In a two-pole breaker, a trip in one pole must release the other through a common insulating rod. This lever ties one pole's live armature to that rod.

- Datum: the rod's axis; X toward the load end, Y toward the user, Z across.
- Rod: 4 mm, with a flat 1.3 mm from its axis on the +Y side.
- Armature: 1 mm steel in the plane X = 0. Its head is 14 mm wide and starts at Y = -3.5, with two 1.6 mm holes at Y = -5.75, Z = ±4. From Y = -9 down it is 17 mm wide and must stay bare.
- A return spring of 3.4 mm outside diameter pushes toward +X at Y = 5.7, with up to 2 N; its end stands at X = 1.
- The lever turns 4°. The other pole lets go after 1.7° and takes up to 60 N·mm, so lost motion must be far below that angle.
- Chamber: 20 mm wide, roof at Y = 8.3. A live screw ends at X = 4.8, Y = -0.5.
- Rooms up to 40 °C, 240 V; 60,000 a year.

Lost motion decides how the lever meets the rod. A moulded bore needs play: 4.2 mm on the 4 mm rod, with its flat at 1.35 mm. That alone would let the rod turn 1.9° before it drives, more than the 1.7° that releases the other pole. So the flat only keys it. Epoxy fills the play and sets while both poles are latched; the bore widens with draft toward both ends to let it in.

I injection-mould the lever over the armature's head, in flame-retardant PBT with 30% glass. The lug is 4 mm thick, 17 mm wide and reaches Y = -8, so 1.5 mm of plastic lies on each face. Plastic through the head's two holes locks it. Between armature and bore remain 1.4 mm.

The hub is 7.2 mm thick and clears the live screw by 1.2 mm. At 19.6 mm long it also centres the lever in its chamber, with 0.2 mm a side. A tail 6 mm wide and 2 mm thick takes the spring and ends 0.5 mm under the roof.

The part in CadQuery (millimetres):

```python
"""Trip lever. An insulating hub that is moulded over the armature's head; its tail carries the return spring.

It is keyed on the rod's flat. Epoxy fills the play and sets with both poles latched, so that their armatures move as one."""

from math import radians, sqrt, tan
import cadquery as cq

DRAFT = 0.6  # degrees on mouldings
PLAY = 0.2  # on the diameter of moulded and punched pivots and seats
TRIP_HUB = 3.6
TRIP_HALF = 9.8
TRIP_ROD = 4
TRIP_ROD_FLAT = 1.3
TRIP_TAIL_LONG = 7.8
TRIP_TAIL_X = (1, 3)
TRIP_TAIL_W = 6
TRIP_LUG_LONG, TRIP_LUG_T, TRIP_LUG_W, TRIP_ROOT = 8, 4, 17, 0.8
ARMATURE_T, ARMATURE_HEAD_W, ARMATURE_HEAD, ARMATURE_BLADE = 1, 14, -3.5, (-31, -9)
ANCHOR_D, ANCHOR_Z = 1.6, 4  # two holes in its head fill with the trip lever's plastic


def bladed(x0, x1, long, radius, wide):
    """The hub's section with a blade towards +Y and rounded roots, drafted to both sides of the parting plane."""
    reach = TRIP_HUB + TRIP_ROOT
    left, right = x0 - TRIP_ROOT, x1 + TRIP_ROOT  # centres of the root fillets
    left_y, right_y = sqrt(reach**2 - left**2), sqrt(reach**2 - right**2)
    k = TRIP_HUB / reach
    return (
        cq.Workplane("XY")
        .moveTo(x1, right_y)
        .lineTo(x1, long - radius)
        .tangentArcPoint((x1 - radius, long), relative=False)
        .lineTo(x0 + radius, long)
        .tangentArcPoint((x0, long - radius), relative=False)
        .lineTo(x0, left_y)
        .tangentArcPoint((left * k, left_y * k), relative=False)
        .threePointArc((0, -TRIP_HUB), (right * k, right_y * k))
        .tangentArcPoint((x1, right_y), relative=False)
        .close()
        .extrude(wide / 2, both=True, taper=DRAFT)
    )


def keyed_bore(diameter, flat, half):
    """A moulded slip fit on a shaft with a flat. It opens with draft to both ends, where the glue goes in that fills its play."""
    level = flat + PLAY / 4
    end = level + half * tan(radians(DRAFT))
    below_flat = (
        cq.Workplane("YZ")
        .polyline([(level, 0), (end, half), (-diameter, half), (-diameter, -half), (end, -half)])
        .close()
        .extrude(diameter, both=True)
    )
    return (
        cq.Workplane("XY")
        .circle((diameter + PLAY) / 2)
        .extrude(half, both=True, taper=-DRAFT)
        .intersect(below_flat)
    )


def armature_head():
    """The end of the armature that the lever is moulded over."""
    low = ARMATURE_BLADE[1]
    anchors = (
        cq.Workplane("YZ")
        .pushPoints([((ARMATURE_HEAD - TRIP_LUG_LONG) / 2, z) for z in (-ANCHOR_Z, ANCHOR_Z)])
        .circle(ANCHOR_D / 2)
        .extrude(ARMATURE_T, both=True)
    )
    return (
        cq.Workplane("XY")
        .box(ARMATURE_T, ARMATURE_HEAD - low, ARMATURE_HEAD_W)
        .translate((0, (ARMATURE_HEAD + low) / 2, 0))
        .edges("|X and >Y")
        .fillet(0.6)
        .cut(anchors)
    )


lug = bladed(-TRIP_LUG_T / 2, TRIP_LUG_T / 2, TRIP_LUG_LONG, 0.8, TRIP_LUG_W).rotate((0, 0, 0), (0, 0, 1), 180)
tail = bladed(*TRIP_TAIL_X, TRIP_TAIL_LONG, 0.5, TRIP_TAIL_W)
lever = (
    cq.Workplane("XY")
    .circle(TRIP_HUB)
    .extrude(TRIP_HALF, both=True, taper=DRAFT)
    .union(lug)
    .union(tail)
    .cut(keyed_bore(TRIP_ROD, TRIP_ROD_FLAT, TRIP_HALF))
    .cut(armature_head())
)

result = lever
```
